This shaft carries motor torque along a robot's forearm to a pinion at the wrist. Measure from its motor end, in mm.

- 0 to 34: held by a shrunk-on sleeve with a 17 bore. The sleeve's other end plugs onto the motor's spline, centred at −155.
- 392 to 399: lip seal for a 17 shaft, with oil beyond it.
- 442 to 449: ball bearing 17 × 30 × 7, kept on by a circlip.
- 452 to 488: pinion, bore 15, with a 5 × 5 × 32 key and a circlip.
- 491 to 497: ball bearing 12 × 24 × 6.

Between sleeve and seal, neighbouring parts leave a clear bore of 28. Peak torque is 22 N m and top speed 6,900 rpm. Each robot has two, so 600 a year.

Speed settles the long middle part. From the motor's spline to the first bearing is 600 mm. Taken as a plain bar hinged at both ends, 22.2 mm steel whirls at about 7,400 rpm and 20 mm steel at 6,700, below the top speed. So I keep the full 22.225 mm of bright bar between sleeve and seal, which fits the 28 mm of room. The margin is thin, so it must be tested at speed.

From the seal on, the shaft steps down to 17, 15 and 12 mm, so each part slides on from the wrist end. The bearing and pinion seats are ground 0.01 mm over size, and the sleeve's seat is 0.03 mm over for the shrink fit.

At the keyway a 12 mm core is left, which sees 65 MPa at 22 N m. C45 is enough and lets the seal's track be surface-hardened. The shaft is turned, the keyway milled, and the seats ground last.

The part in CadQuery (millimetres):

```python
"""Long shaft, along Z toward the wrist. Its motor end lies at Z = 524, so take 524 off any Z here to get the brief's measure."""

import cadquery as cq

K5 = 0.01
LEAD_IN = 0.5
KEY_W, KEY_LENGTH, KEY_SUNK = 5, 32, 3  # DIN 6885 A
SPLINE_LENGTH = 32  # DIN 5480 16 x 1 x 14
CLIPS = {15: (14.3, 1.1), 17: (16.2, 1.1)}  # DIN 471, groove and slot by the shaft's diameter
WRIST_MOTOR_REACH = 40
ELBOW_X = 345
PINION_L = 36
MOTOR_6_X = 915
HOUSING_X = 971
GEARS_X = 976
WALL_X = 1015

SHAFT_X = 524
PLATE_FRONT = HOUSING_X + 3
SLEEVE_X = ELBOW_X + WRIST_MOTOR_REACH - SPLINE_LENGTH
SLEEVE_L = 205
SLEEVE_BORE, SLEEVE_GRIP = 17, 0.03

# Diameter, end and chamfered ends of each step
outside = [
    (SLEEVE_BORE + SLEEVE_GRIP, SLEEVE_X + SLEEVE_L, "<Z"),
    (22.225, MOTOR_6_X - 3, "<Z or >Z"),
    (17 + K5, GEARS_X, ">Z"),
    (15 + K5, WALL_X, ">Z"),
    (12 + K5, WALL_X + 6, ">Z"),
]
clips = [(17, PLATE_FRONT - 1), (15, GEARS_X + PINION_L)]

shaft = cq.Workplane("XY")
start = SHAFT_X
for d, end, free in outside:
    step = (
        cq.Workplane("XY", origin=(0, 0, start))
        .circle(d / 2)
        .extrude(end - start)
        .faces(free)
        .edges()
        .chamfer(LEAD_IN)
    )
    shaft = shaft.union(step)
    start = end

# Clip grooves
for d, z in clips:
    groove_d, slot = CLIPS[d]
    groove = (
        cq.Workplane("XY", origin=(0, 0, z))
        .circle((d + 1) / 2)
        .circle(groove_d / 2)
        .extrude(slot)
    )
    shaft = shaft.cut(groove)

# Keyway for the input pinion
keyway = (
    cq.Workplane("YZ", origin=(15 / 2 - KEY_SUNK, 0, GEARS_X + PINION_L / 2))
    .slot2D(KEY_LENGTH, KEY_W, 90)
    .extrude(KEY_SUNK + 0.5)
)

result = shaft.cut(keyway)
```
